You are designing the visible top of a wafer prealigner's front, between its drive and the wafer. It lies on a base plate 106 mm wide whose nose ends at x 293 with R28 corners. The tower's wall ends at x 63. Heights count from the base's top.

- A robot hand passes at 14 mm; nothing may reach it.
- At x 240 a 75 mm spindle housing comes through, with a 72 x 2 O-ring in a 72.8 mm groove.
- The edge sensor stands at x 95 on a 57 x 98 mm frame, open inside over 45 x 82. It needs M3 threads at x 70 and 120, y ±43.5, and 3 mm dowels at x 77.5 and 112.5, y -43.5.
- Its cables rise from the base at x 72 to 98, y -41 to -28, and need room for a loop.
- A gauge must reach the belt near x 188, y -20.
- The base has M3 threads at x 95, y ±45.5, at x 164, y 44, and at x 286, y ±23. Its 3 mm dowels at x 140, y 46.5 and at x 270, y -42 stand 4.5 mm up.

A 200 mm version will move the sensor 50 mm towards the spindle. Clean room, 400 a year.

With the hand at 14 mm, a 9 mm plate leaves room for button heads on top and still gives the sensor full M3 threads. I mill it from 15 mm 6061, underside first, so the visible face is cut last, and anodise it.

The 76 mm opening squeezes the O-ring's 2 mm cord into 1.6 mm; a 1 mm lead-in underneath protects it during fitting. Beneath the sensor, a well 7.5 mm deep holds the cable loop, and only part of its floor is cut through. The sensor's frame stands all round the well and shuts it off from the wafer.

The same deck serves the 200 mm version, whose sensor stands 50 mm on, over a similar recess. A recess and one spare thread alone wouldn't let it stand there, so the deck also has the thread at x 170, y 43.5, dowel holes at x 127.5 and 162.5, y -43.5, reamed to 2.98 mm, and a way for the cables: an 8 mm bore that breaks through the 5 mm wall between well and recess. They are laid into it from above, so their plugs needn't pass. In the 300 mm version this bore would open the well to the wafer. A plug of 8 mm FKM cord, cut 8 mm long, fills it before the frame goes on, and the frame squeezes it by 0.5 mm. The 200 mm version leaves the plug out, and its frame covers the wall. The well then lies bare, so I ask that version's designer for a plate 51 x 96 x 1.5 mm that butts against the frame and is held by the two threads at x 70. With its button heads it ends at 12.15 mm, below the hand.

A button head at x 164, y 44 would hold the frame up by 1.65 mm at the 200 mm station. So that screw is sunk 3.3 mm, like the two at x 95, and all three are M3 x 14 cap screws. A hatch centred on x 188 would lie 0.5 mm under the frame there, be trapped, and tilt the frame if it stood proud. It is centred on x 189, where its seat begins at the frame's edge, and the gauge reaches the belt with the sensor on. A 14 x 26 mm opening with a flush hatch seat gives access to the belt. The pocket underneath, 120 x 42 x 6 mm, removes about 80 g. The upper edge is rounded R3.

The part in FreeCAD (millimetres):

```python
"""Deck. z = 0 is its underside, on the base's top; only BASE_Z and DECK_Z count from the base's underside."""

import math

import FreeCAD as App
import Part
from FreeCAD import Vector

CLEAR = {2: 2.4, 2.5: 2.9, 3: 3.4, 4: 4.5}  # clearance holes
COUNTERBORE = {3: 6, 4: 8}
LEAD_IN = 0.3
DOWEL_TIGHT = 2.98
DOWEL_SLIP = 3.03
UP = Vector(0, 0, 1)
DOWN = Vector(0, 0, -1)


def at(spots, z, dx=0, dy=0):
    return [Vector(x + dx, y + dy, z) for x, y in spots]


def grid(xs, ys):
    return [(x, y) for x in xs for y in ys]


def both(v):
    return (-v, v)


LENGTH, WIDTH, NOSE_R = 293, 106, 28
HALF = WIDTH / 2
AXIS_X = 240  # theta
BASE_Z = 17
DECK_Z = 26
SENSOR_X = 95
CAP_SEAT = 3.3
CAVITY_R = 6
DECK_SCREWS = [(286, -23), (286, 23)]
UNDER_SCREWS = grid([SENSOR_X], both(45.5)) + [(164, 44)]  # the last comes under the sensor of the 200 mm version
DECK_DOWELS = [(140, 46.5), (270, -42)]
DECK_X, DECK_T, DECK_EDGE_R, DECK_END_R, OPENING_D = 65, DECK_Z - BASE_Z, 3, 5, 76
OPENING_CHAMFER = 0.5
OPENING_LEAD_IN = 1  # for the O-ring
RECESS, RECESS_DEPTH, RECESS_R = (122, 171, -40, -9), 7.5, 5
CABLE_WELL = (72, 117, *RECESS[2:])  # the sensor's frame stands on the wall between well and recess, and so shuts the inside off from the wafer
CABLE_HOLE = (CABLE_WELL[0], 96, CABLE_WELL[2], -26)
CABLE_PASS, CABLE_PASS_D = (119.5, -24.5), 8  # breaks through that wall for the 200 mm version's cables; a plug of rubber cord fills it in the 300 mm one
DECK_POCKET, DECK_POCKET_DEPTH = (76, 196, -4, 38), 6
HATCH_AT, HATCH_SIDE, HATCH_R, HATCH_T, HATCH_GAP = (189, -29), 30, 4, 2, 0.5  # clear of the sensor's frame at both stations
HATCH_SCREWS = grid(both(10.5), both(10.5))
HATCH_OPENING = (14, 26)
FOOT_SCREWS, FOOT_DOWELS = grid(both(25), both(43.5)), grid(both(17.5), [-43.5])  # from the sensor's middle
SENSOR_SHIFT = 50  # to the 200 mm station; both stations share the threads at x 120
SHIFTED_SCREWS = grid([SENSOR_X + 25 + SENSOR_SHIFT], both(43.5))
# name, kind, size, spots, way, depth, a counterbore's depth
DECK_HOLES = [("deck screws", "plain", CLEAR[3], at(DECK_SCREWS, DECK_T), DOWN, DECK_T, 0),
              ("screws under the sensor", "counterbored", 3, at(UNDER_SCREWS, DECK_T), DOWN, DECK_T, CAP_SEAT),
              ("sensor screws", "tapped", 3, at(FOOT_SCREWS, DECK_T, SENSOR_X) + at(SHIFTED_SCREWS, DECK_T), DOWN, DECK_T, 0),
              ("sensor dowels", "reamed", DOWEL_TIGHT, at(FOOT_DOWELS, DECK_T, SENSOR_X) + at(FOOT_DOWELS, DECK_T, SENSOR_X + SENSOR_SHIFT), DOWN, DECK_T, 0),
              ("hatch screws", "tapped", 2, at(HATCH_SCREWS, DECK_T - HATCH_T, *HATCH_AT), DOWN, DECK_T - HATCH_T, 0),
              ("base dowels", "reamed", DOWEL_SLIP, at(DECK_DOWELS, 0), UP, 5.5, 0)]


def patch(x0, x1, y0, y1, z, r, nose_r=None):
    """A rounded rectangle between those limits; nose_r is for the corners at x1."""
    n = nose_r or r
    k = 1 - math.sqrt(0.5)

    def v(x, y):
        return Vector(x, y, z)

    outline = [Part.LineSegment(v(x0 + r, y0), v(x1 - n, y0)),
               Part.Arc(v(x1 - n, y0), v(x1 - k * n, y0 + k * n), v(x1, y0 + n)),
               Part.LineSegment(v(x1, y0 + n), v(x1, y1 - n)),
               Part.Arc(v(x1, y1 - n), v(x1 - k * n, y1 - k * n), v(x1 - n, y1)),
               Part.LineSegment(v(x1 - n, y1), v(x0 + r, y1)),
               Part.Arc(v(x0 + r, y1), v(x0 + k * r, y1 - k * r), v(x0, y1 - r)),
               Part.LineSegment(v(x0, y1 - r), v(x0, y0 + r)),
               Part.Arc(v(x0, y0 + r), v(x0 + k * r, y0 + k * r), v(x0 + r, y0))]
    return Part.Face(Part.Wire([c.toShape() for c in outline]))


def around(spot, length, width):
    """The limits of a rectangle with its middle on the spot."""
    x, y = spot
    return (x - length / 2, x + length / 2, y - width / 2, y + width / 2)


def seat(piece, spot, way, d, depth, lead_in=LEAD_IN):
    """A bored seat with its lead-in."""
    piece = piece.cut(Part.makeCylinder(d / 2, depth, spot, way))
    return piece.cut(Part.makeCone(d / 2 + lead_in, d / 2, lead_in, spot, way))


def drill(piece, table):
    """Cuts every hole of a piece's hole table."""
    for name, kind, size, spots, way, depth, extra in table:
        for spot in spots:
            if kind == "reamed":
                piece = seat(piece, spot, way, size, depth)
            else:
                d = CLEAR[size] if kind == "counterbored" else size
                piece = piece.cut(Part.makeCylinder(d / 2, depth, spot, way))
            if kind == "counterbored":
                piece = piece.cut(Part.makeCylinder(COUNTERBORE[size] / 2, extra, spot, way))
    return piece


deck = patch(DECK_X, LENGTH, -HALF, HALF, 0, DECK_END_R, NOSE_R).extrude(UP * DECK_T)
deck = deck.makeFillet(DECK_EDGE_R, [e for e in deck.Edges if e.CenterOfMass.z > DECK_T - 0.01])

deck = seat(deck, Vector(AXIS_X, 0, 0), UP, OPENING_D, DECK_T, OPENING_LEAD_IN)
deck = deck.cut(Part.makeCone(OPENING_D / 2 + OPENING_CHAMFER, OPENING_D / 2, OPENING_CHAMFER, Vector(AXIS_X, 0, DECK_T), DOWN))

deck = deck.cut(patch(*RECESS, DECK_T, RECESS_R).extrude(DOWN * RECESS_DEPTH))
deck = deck.cut(patch(*CABLE_WELL, DECK_T, RECESS_R).extrude(DOWN * RECESS_DEPTH))
deck = deck.cut(Part.makeCylinder(CABLE_PASS_D / 2, RECESS_DEPTH, Vector(*CABLE_PASS, DECK_T), DOWN))

hatch_side = HATCH_SIDE + 2 * HATCH_GAP
deck = deck.cut(patch(*around(HATCH_AT, hatch_side, hatch_side), DECK_T, HATCH_R + HATCH_GAP).extrude(DOWN * HATCH_T))

# way to the belt, and way for the sensor's cables
deck = deck.cut(patch(*around(HATCH_AT, *HATCH_OPENING), 0, RECESS_R).extrude(UP * DECK_T))
deck = deck.cut(patch(*CABLE_HOLE, 0, RECESS_R).extrude(UP * DECK_T))

deck = deck.cut(patch(*DECK_POCKET, 0, CAVITY_R).extrude(UP * DECK_POCKET_DEPTH))
deck = drill(deck, DECK_HOLES)

result = deck.removeSplitter()
Part.show(result)
```
